This part slides 38.1 mm in a plastic sleeve of 35 mm bore and passes an actuator's thrust, up to 3.2 kN, from a ball nut to a foot. From its lower face, where an M6 screw holds the foot and enters 9 mm, the nut (28 mm across, 35 long) starts at 60 mm; a 4 mm ring with M29 × 0.75 thread clamps it from above. A 5 mm pin at 77.5 mm, in front, enters the nut's keyway, and its grease port faces back at 74.5 mm. When retracted, a 24 mm stop on the screw reaches down to 12.9 mm, and a fixed key at the back, 3.8 mm wide and 15.7 mm from the axis at its tip, spans 48 to 66 mm; allow 2 mm of over-run. At full stroke a wiper's outer lip rubs at 43.4 mm and its inner lip, which keeps the grease in, at 46.5 mm; the sliding face must be unbroken from 46.5 mm down. Trapped air must escape along the key. Torque is 2.8 N m; 10,000 a year.

Sliding face and nut seat must run true to each other, so both are turned in one chucking from 6061. Hard anodising gives a wear surface and brings 34.87 mm up to 34.9 mm. It would also close the 28 H7 seat by 0.03 mm, which can keep the nut out, so the seat, both threads and the pin's hole must be masked.

The nut stands on a shoulder between its 28 mm seat and a 25 mm bore: 125 mm² at 3.2 kN is 26 MPa. That bore also clears the 24 mm stop by 0.5 mm a side. A 10 mm floor holds the foot screw's thread. Nut and ring set the length, 60 + 35 + 4 = 99 mm.

The key's channel is 4 mm wide and runs from 46 mm out through the top, which covers the stroke and the over-run. Its floor lies 15.5 mm from the axis. That leaves 1.5 mm of wall over the nut and 0.9 mm at the thread relief, the thinnest place. One 2.5 mm hole lets air from the bore into the channel, and another meets the nut's grease port.

The channel misses one need: at full stroke its end lies 0.5 mm below the wiper's inner lip, and grease gets past. The key must lose 1 mm at its lower end, to start at 49 mm, and the channel must then start at 47 mm, which keeps the 2 mm of over-run.

CAD program (CadQuery, mm):

```python
"""Piston, with z = 0 at its lower face. The nut is centred in a 28 H7 seat and stands on its shoulder.

Names that begin with Z_ are heights above the floor when retracted, with the lower face at Z_PISTON; the shoe is the fixed key.
"""

import cadquery as cq

EDGE = 0.5
Z_PISTON = 20.5
Z_NUT = 80.5
OVERTRAVEL = 2
PISTON_D, PISTON_L, PISTON_FLOOR, PISTON_BORE = 34.87, 99, 10, 25  # anodising makes it 34.9
NUT_D = 28
NUT_L = 35
KEY_D = 5
NUT_RING_D = 29
Z_KEY = Z_NUT + NUT_L / 2
Z_SHOE = 77.5
SHOE_L = 18
CHANNEL_W = 4
CHANNEL_FLOOR = 15.5
Z_CHANNEL = Z_SHOE - SHOE_L / 2 - OVERTRAVEL  # the channel's lower end, which at full stroke stays behind the wiper's outer lip but not behind its inner one
PORT_D = 2.5
Z_AIR = Z_CHANNEL + CHANNEL_W / 2
Z_GREASE = 95

NUT_SEAT, NUT_RELIEF = Z_NUT - Z_PISTON, (Z_NUT + NUT_L - Z_PISTON - 1, Z_NUT + NUT_L - Z_PISTON + 0.3)

piston = (
    cq.Workplane("XY")
    .circle(PISTON_D / 2)
    .extrude(PISTON_L)
    .faces("<Z").edges().chamfer(1)
    .faces(">Z").edges().chamfer(EDGE)
)

for d, z0, z1 in (
    (6, 0, PISTON_FLOOR),  # M6 for the foot
    (PISTON_BORE, PISTON_FLOOR, NUT_SEAT),
    (NUT_D, NUT_SEAT, NUT_RELIEF[0]),
    (NUT_RING_D + 0.2, *NUT_RELIEF),
    (NUT_RING_D, NUT_RELIEF[1], PISTON_L),
):
    piston = piston.cut(cq.Workplane("XY", origin=(0, 0, z0)).circle(d / 2).extrude(z1 - z0))

# the key's channel runs out at the top, and leads the air past the key
channel = (
    cq.Workplane("XZ", origin=(0, CHANNEL_FLOOR, PISTON_L))
    .slot2D(2 * (Z_PISTON + PISTON_L - Z_CHANNEL), CHANNEL_W, 90)
    .extrude(-5)
)
piston = piston.cut(channel)

for d, z, side in ((PORT_D, Z_AIR, 1), (PORT_D, Z_GREASE, 1), (KEY_D, Z_KEY, -1)):  # for air, grease and the nut's pin; with the key taken out, the nut is greased at mid-stroke through the opening that the key leaves in the housing
    piston = piston.cut(cq.Workplane("XZ", origin=(0, 0, z - Z_PISTON)).circle(d / 2).extrude(-side * PISTON_D))

result = piston
```
